Satellite reception on our cargo drone needs an upright antenna on the narrow, curved rear fuselage. Design what it stands on.
- The antenna is 32 mm across, 62 mm tall and weighs 25 g. Its base must be level, 27 mm above the crown of the skin.
- It screws into a round brass socket, 14 mm outside and 12 mm long, whose top is level with the antenna's base.
- The skin slopes down about 3° toward the tail, and falls about 2.7 mm at 20 mm either side of the centre line.
- The lead leaves the socket downward and enters a 6 mm hole in the skin near the crown, 6.5 mm to starboard of the antenna's axis.
- Assume a sideways knock of 20 N at the antenna's top. Rain and sun.
- We build 150 aircraft a year.

A level top over a sloping, curved skin means an underside with no flat on it. I sinter the foot in PA12, so that this face comes straight from the skin's shape, less a 0.12 mm glue line.

It is a cone, 30 mm across at the top and about 37 mm at the skin. The wider base steadies the bond. A 20 N knock acts 89 mm up and gives 1.8 N m, which is about 0.5 MPa in the glued ring.

The top 10 mm is solid round a 14.24 mm bore, where the socket is glued in. Below that, a 26 mm hollow gives the lead room to reach its hole and lets the loose powder out. The antenna overhangs the top by 1 mm all round. That alone does not keep rain out: water clings under so small an edge and creeps into the joint, and from there through the hollow to the hole in the skin. Once the antenna is screwed in, a bead of neutral-cure silicone under the overhang, all round, must seal it.

The model, in CadQuery:

```python
"""Antenna foot, where it sits in the aircraft: x to starboard, y toward the nose, z up from the floor under the lift rotors' centre.

The middle of the antenna's base lies at (0, -691, 378).
"""

import math
import cadquery as cq

BOND = 0.12
DRAFT = math.tan(math.radians(2))
NOSE_Y, NOSE_Z, TAIL_Y, THRUST_Z, TAIL_R = 650, 213, -1140, 305, 38
HULL_ROWS = [
    (NOSE_Y, 0, NOSE_Z, NOSE_Z, 2), (640, 26, 188, 238, 2), (610, 56, 162, 269, 2.1), (560, 85, 137, 301, 2.2),
    (480, 110, 117, 334, 2.3), (360, 130, 102, 363, 2.3), (200, 141, 96, 385, 2.3), (0, 142, 98, 391, 2.3),
    (-150, 133, 110, 386, 2.3), (-300, 116, 133, 376, 2.3), (-450, 96, 163, 366, 2.3), (-600, 74, 197, 356, 2.3),
    (-750, 56, 226, 348, 2.3), (-900, 45, 248, 344, 2.2),
    *[(y, TAIL_R, THRUST_Z - TAIL_R, THRUST_Z + TAIL_R, 2) for y in (-1090, TAIL_Y - 20)]]
CONE_Y = -880
STUB_ANTENNA_Y = -691
STUB_ANTENNA_Z = 378
STUB_ANTENNA_D = 32


def smooth(xs, values, x):
    """The value at x on a cubic through the given ones that never overshoots them."""
    rates = [(b - a) / (q - p) for a, b, p, q in zip(values, values[1:], xs, xs[1:])]
    slopes = [rates[0], *(2 * p * q / (p + q) if p * q > 0 else 0 for p, q in zip(rates, rates[1:])), rates[-1]]
    k = max([0] + [i for i in range(len(rates)) if xs[i] <= x])
    step = xs[k + 1] - xs[k]
    t = (x - xs[k]) / step
    return ((1 + 2 * t) * (1 - t) ** 2 * values[k] + t * (1 - t) ** 2 * step * slopes[k]
            + t * t * (3 - 2 * t) * values[k + 1] + t * t * (t - 1) * step * slopes[k + 1])


def spline(points, tangents=None):
    return cq.Edge.makeSpline([cq.Vector(*p) for p in points], tangents, parameters=list(range(len(points))), scale=False)


def swell(turn, fullness):
    """The point of the unit superellipse in that direction."""
    c, s = math.cos(turn), math.sin(turn)
    radius = (abs(c) ** fullness + abs(s) ** fullness) ** (-1 / fullness)
    return radius * c, radius * s


def hull_row(y):
    """Half width, keel, crown and fullness of the fuselage at y."""
    run = [math.sqrt(NOSE_Y - row[0]) for row in HULL_ROWS]
    return [smooth(run, column, math.sqrt(max(NOSE_Y - y, 0))) for column in list(zip(*HULL_ROWS))[1:]]


def hull_station(y, inset):
    """The row that lies inset under the skin at y, with its own y first."""
    row, fore, aft = hull_row(y), hull_row(y + 0.05), hull_row(y - 0.05)
    slopes = [(a - b) / 0.1 for a, b in zip(fore, aft)]
    shift = inset * slopes[0] / math.hypot(1, slopes[0])
    return [y + shift, *(v + s * shift + way * inset * math.hypot(1, s) for v, s, way in zip(row, slopes, (-1, 1, -1, 0)))]


def hull_point(row, turn):
    """x and z on a fuselage section; crown and keel lean in from the seam by the draft."""
    half, keel, crown, fullness = row
    u, v = swell(turn, fullness)
    lean = DRAFT * min(1, (fullness - 2) / 0.2)  # a round section has draft of itself
    return half * u, (keel + crown) / 2 + ((crown - keel) / 2 - lean * half * abs(u) * (1 - abs(u))) * v


def hull_ring(y, row):
    """A fuselage section."""
    points = [hull_point(row, math.radians(a)) for a in range(-90, 91, 15)]
    pace = row[0] * math.radians(15)
    return cq.Wire.assembleEdges([
        spline([(way * x, y, z) for x, z in points[::way]],
               [cq.Vector(pace, 0, DRAFT * pace) * way, cq.Vector(-pace, 0, DRAFT * pace) * way])
        for way in (1, -1)])


def hull_body(inset=0.0):
    """The bare fuselage, inset under its skin."""
    first, last, count = 0.9, math.sqrt(NOSE_Y - CONE_Y), 26  # close together at the nose, then even along the tail cone
    ys = [NOSE_Y - (first + (last - first) * k / count) ** 2 for k in range(count)] + list(range(CONE_Y, HULL_ROWS[-1][0] - 1, -40))
    stations = [hull_station(y, inset) for y in ys]
    return cq.Solid.makeLoft([hull_ring(y, row) for y, *row in stations])


ANTENNA_PLUG, ANTENNA_SOCKET_D = (10, 12), 14

foot = (
    cq.Workplane("XZ", origin=(0, STUB_ANTENNA_Y, STUB_ANTENNA_Z))
    .polyline([
        (STUB_ANTENNA_D / 2 - 3, -40),
        (STUB_ANTENNA_D / 2 + 4, -40),
        (STUB_ANTENNA_D / 2 - 1, 0),
        (ANTENNA_SOCKET_D / 2 + BOND, 0),
        (ANTENNA_SOCKET_D / 2 + BOND, -ANTENNA_PLUG[1] + 2),
        (STUB_ANTENNA_D / 2 - 3, -ANTENNA_PLUG[1] + 2),
    ])
    .close()
    .revolve(360, (0, 0, 0), (0, 1, 0))
    .cut(cq.Workplane(obj=hull_body(-BOND)))
)

result = foot
```
